Hinge half for the left side door of a cleaning robot. The door is a thin formed ABS skin with no visible screws.
Datum: hinge axis, vertical; measures run forward, outboard (left) and up from mid-height.
- Door's inner face: 8 outboard at the axis, curving to 14 outboard at 52 forward.
- Fixed bracket: arm faces 137 apart, each passing a 6 mm shoulder screw with an M5 thread 9.5 long.
- Bracket stop faces: 11 forward of the axis, from 12 to 25 inboard, within 19 of each arm. The door must stop on them at 70° open.
- A 20 N shove on the open door's free edge, 268 from the axis.
- 200 a year. Damp.

The leaf has to match a curved skin, hold two pivots and stop the door, all in one piece. Sintered PA12 gives that shape freely at 200 a year.

It is 136 mm tall, so it runs between the arms with 0.5 mm at each end. Only the end blocks, 20 mm high, are solid. They take M5 heat-set inserts, because thread in bare nylon would wear as the pivots are serviced. Between them a web of 2.3 mm follows the door. The bonded face reaches from 4 mm behind the axis to 52 mm ahead, so the shove peels it with less than 0.1 MPa.

Two heels, each 12 mm high, meet the stop faces at 70°. The shove makes 5.4 N m. At about 16 mm from the axis and shared by two heels, that is 170 N each, under 2 MPa on the nylon.

The part in FreeCAD (millimetres):

```python
"""Door leaf left, in the robot's coordinates: the hinge axis stands at x = 312, y = 245, with its mid-height at z = 236; forward is -y and outboard +x.
The right leaf is drawn first, at x = -312, and then mirrored."""

import math
import FreeCAD as App
import Part
from FreeCAD import Vector

SEAM = -28
TOP = 616
SKIN = 3
BOND = 0.2  # adhesive between a cover and what is bonded to it
NOSE_DRAFT = 0.045
TAIL = ((20, 331, 472, 3.8, 0), (140, 333, 475, 3.8, 0), (270, 335, 478, 3.8, 0), (400, 331, 476, 3.8, 0), (500, 324, 471, 3.8, 0), (560, 316, 466, 3.8, 0),
        (596, 305, 458, 3.8, 0), (612, 293, 451, 3.8, 0), (TOP, 283, 446, 3.8, 0), (TOP, 272, 440, 3.8, 0))
DOOR_PIVOT, DOOR_LOW, DOOR_HIGH, DOOR_SWING = (-312, 245), 168, 304, 70
DOOR_LIP, HEEL_ZS = 11, (4, 16)
UP = Vector(0, 0, 1)
DOWN = Vector(0, 0, -1)


def block(x0, x1, y0, y1, z0, z1):
    return Part.makeBox(abs(x1 - x0), abs(y1 - y0), abs(z1 - z0), Vector(min(x0, x1), min(y0, y1), min(z0, z1)))


def rod(at, way, d, length):
    return Part.makeCylinder(d / 2, length, Vector(*at), way)


def outline(corners):
    """A face through corners (x, y) or (x, y, radius)."""
    points = [Vector(corner[0], corner[1], 0) for corner in corners]
    bends = []
    for i, corner in enumerate(corners):
        point = points[i]
        radius = corner[2] if len(corner) == 3 else 0
        back = (points[i - 1] - point).normalize()
        ahead = (points[(i + 1) % len(points)] - point).normalize()
        half = back.getAngle(ahead) / 2
        start = point + back * (radius / math.tan(half))
        middle = point + (back + ahead).normalize() * (radius / math.sin(half) - radius)
        end = point + ahead * (radius / math.tan(half))
        bends.append((radius, start, middle, end))
    edges = []
    for i, (radius, start, middle, end) in enumerate(bends):
        if radius:
            edges.append(Part.Arc(start, middle, end).toShape())
        edges.append(Part.makeLine(end, bends[(i + 1) % len(bends)][1]))
    return Part.Face(Part.Wire(edges))


def skin_point(rows, s, angle):
    """The skin at row s, which may lie between two rows, and at an angle from the centre line."""
    before, after = (tuple(2 * p - q for p, q in zip(rows[a], rows[b])) for a, b in ((0, 1), (-1, -2)))
    k = min(max(int(s), 0), len(rows) - 2)
    t = s - k
    weights = ((1 - t) ** 3, 3 * t**3 - 6 * t * t + 4, -3 * t**3 + 3 * t * t + 3 * t + 1, t**3)
    z, half, reach, full, rise = (sum(w * v for w, v in zip(weights, column)) / 6 for column in zip(*(before, *rows, after)[k:k + 4]))
    c, s = math.cos(math.radians(angle)), math.sin(math.radians(angle))
    r = (max(c, 0) ** full + abs(s) ** full) ** (-1 / full)
    y = reach * r * c
    return Vector((half + NOSE_DRAFT * y * (reach < 0)) * r * s, SEAM + y, z - rise * y)


def hull(rows, inset=0):
    """The solid inside the skin, or inside a surface that lies inset under it."""
    sections, floor = [], Vector(0, rows[0][4], 1).normalize()
    for s in (k / 3 for k in range(3 * len(rows) - 2)):
        points = []
        for angle in range(-98, 99, 7):
            upward = skin_point(rows, s + 0.0001, angle) - skin_point(rows, s - 0.0001, angle)
            around = skin_point(rows, s, angle + 0.01) - skin_point(rows, s, angle - 0.01)
            outward = upward.normalize().cross(around).normalize() * math.copysign(1, rows[0][2])
            if s == 0 and rows[0][0] != rows[1][0]:
                outward = outward - floor * outward.dot(floor)  # an open lower edge stays in its plane
            points.append(skin_point(rows, s, angle) - outward * inset)
        curve = Part.BSplineCurve()
        curve.interpolate(Points=points, Parameters=[float(i) for i in range(len(points))])
        sections.append(Part.Wire([curve.toShape(), Part.makeLine(points[-1], points[0])]))
    return Part.makeLoft(sections, True, False, False, 8)


def make_door_leaf_right():
    """The hinge leaf that is bonded inside the door; its two heels meet the bracket's lips when the door is open"""
    x, y = DOOR_PIVOT
    heel = outline(((0, 4), (20, -3, 2), (20, -DOOR_LIP), (8, -DOOR_LIP), (-5, -5))).extrude(UP * (HEEL_ZS[1] - HEEL_ZS[0]))
    heel.rotate(Vector(0, 0, 0), UP, DOOR_SWING)
    leaf = outline(((x + 6, y + 6, 5), (x - 5, y + 6, 2), (x - 6, y + 4), (-340, y + 4), (-340, y - 52), (x - 8, y - 52), (x - 4, y - 22), (x + 6, y - 8, 6)))
    leaf.translate(Vector(0, 0, DOOR_LOW))
    leaf = leaf.extrude(UP * (DOOR_HIGH - DOOR_LOW))
    leaf = leaf.cut(block(-280, -340, y - 60, y + 10, DOOR_LOW + 20, DOOR_HIGH - 20).common(hull(TAIL, SKIN + 2.5)))
    leaf = leaf.common(hull(TAIL, SKIN + BOND))
    leaf = leaf.multiFuse([heel.translated(Vector(x, y, z)) for z in (DOOR_LOW + HEEL_ZS[0], DOOR_HIGH - HEEL_ZS[1])])
    leaf = leaf.removeSplitter()
    leaf = leaf.cut([rod((x, y, DOOR_LOW), UP, 6, 11), rod((x, y, DOOR_HIGH), DOWN, 6, 11)])  # M5 heat-set inserts
    return leaf.removeSplitter()


part = make_door_leaf_right()

result = part.mirror(Vector(0, 0, 0), Vector(1, 0, 0))
Part.show(result)
```
